This piece turns a DN50 vacuum line through 90° and carries everything else on the fitting. Measured from the crossing of the axes, with the long leg along −X and the short leg along −Y, it ends on a flange's seat at 70.5 mm on the short leg and on a collar's seat at 66.85 mm on the long leg. Both neighbours have a 50 mm bore and a socket 52.6 mm across and 1 mm deep, and are joined gas-tight. A 12.7 mm branch tube enters through the outside of the bend; its axis lies in the plane of the legs, passes through X 10.4, Y 25.8 and points outward at 50° from +X. A 43 mm ball must pass, the inside sees full vacuum to 1.5 bar absolute, and 2,000 are needed a year.

The short leg settles the bend. With 70.5 mm to the flange's seat, a 70 mm centre line radius is about the largest that fits, and it leaves 0.5 mm straight. That is 1.3 times the diameter of 54.0 mm stock tube, which a mandrel can push bend in 304L.

Pressure hardly loads the wall. It is 2.4 mm because the bent ends are out of round and must be machined true: spigots 52.5 mm across and 1 mm long, and a 50 mm bore 2.5 mm deep. A 2.0 mm wall would have nothing left to clean up at 50 mm. The finished spigot is 1.25 mm thick.

The long end is cut square to its leg 3.15 mm before the quarter turn is complete, because the collar starts there. The branch hole is drilled radially through the outer wall only, at 12.8 mm, 0.1 mm over the tube. Between the ends the bore is 49.2 mm.

The part in FreeCAD (millimetres):

```python
"""Elbow. About the centre of the bend, from the flat flange on +X to the collar on +Y."""

import FreeCAD as App
import Part
from FreeCAD import Vector

IN = 25.4

edge_break = 0.3
flat_thick = 5.5
weld_play = 0.1  # of an end in its weld socket, close enough to fuse without filler
long_leg, short_leg, bend_radius = 130, 75, 70
tube_d, bore = 2.125 * IN, 50
tube_wall = 2.4  # bends without wrinkles at this radius
spigot_d, spigot_length, bore_depth = 52.5, 1, 2.5  # both ends are milled true, outside and to the bore
flat_seat = flat_thick - spigot_length
tangent = short_leg - bend_radius - flat_seat
branch_d = 0.5 * IN
branch_socket = branch_d + weld_play
branch_angle = 50  # round the bend from the flat flange
folds = 8
fold_pitch = 4
ply = 0.15
bellows_length = (folds + 0.5) * fold_pitch + ply  # over the rims
hub_length = 16.5
collar_length = 13.5
collar_seam = long_leg - hub_length - bellows_length - collar_length  # from the crossing
cut_back = bend_radius - collar_seam - spigot_length  # the elbow ends short of the full bend

X, Y, Z = Vector(1, 0, 0), Vector(0, 1, 0), Vector(0, 0, 1)

bend = Part.makeTorus(bend_radius, tube_d / 2, Vector(), Z, 0, 360, 90)
bend = bend.cut(Part.makeTorus(bend_radius, tube_d / 2 - tube_wall, Vector(), Z, 0, 360, 90))
leg = Part.makeCylinder(tube_d / 2, tangent, Vector(bend_radius, -tangent, 0), Y)
leg = leg.cut(Part.makeCylinder(tube_d / 2 - tube_wall, tangent, Vector(bend_radius, -tangent, 0), Y))
elbow = bend.fuse(leg).removeSplitter()

side = 2 * bend_radius
elbow = elbow.cut(Part.makeBox(side, side, side, Vector(cut_back - side, 0, -side / 2)))

for end, inward in (Vector(bend_radius, -tangent, 0), Y), (Vector(cut_back, bend_radius, 0), X):
    ring = Part.makeCylinder(tube_d / 2 + tube_wall, spigot_length, end, inward)
    ring = ring.cut(Part.makeCylinder(spigot_d / 2, spigot_length, end, inward))
    elbow = elbow.cut(ring)
    elbow = elbow.cut(Part.makeCylinder(bore / 2, bore_depth, end, inward))

# The branch hole runs from the middle of the tube out through the outer wall
turn = App.Rotation(Z, branch_angle) * App.Rotation(Y, 90)
outward = turn.multVec(Z)
branch = Part.makeCylinder(branch_socket / 2, tube_d)
branch.Placement = App.Placement(outward * bend_radius, turn)
elbow = elbow.cut(branch)

rim = [e for e in elbow.Edges if e.CenterOfMass.dot(outward) > bend_radius + tube_d / 2 - tube_wall / 2]
elbow = elbow.makeChamfer(edge_break, rim)

result = elbow
Part.show(result)
```
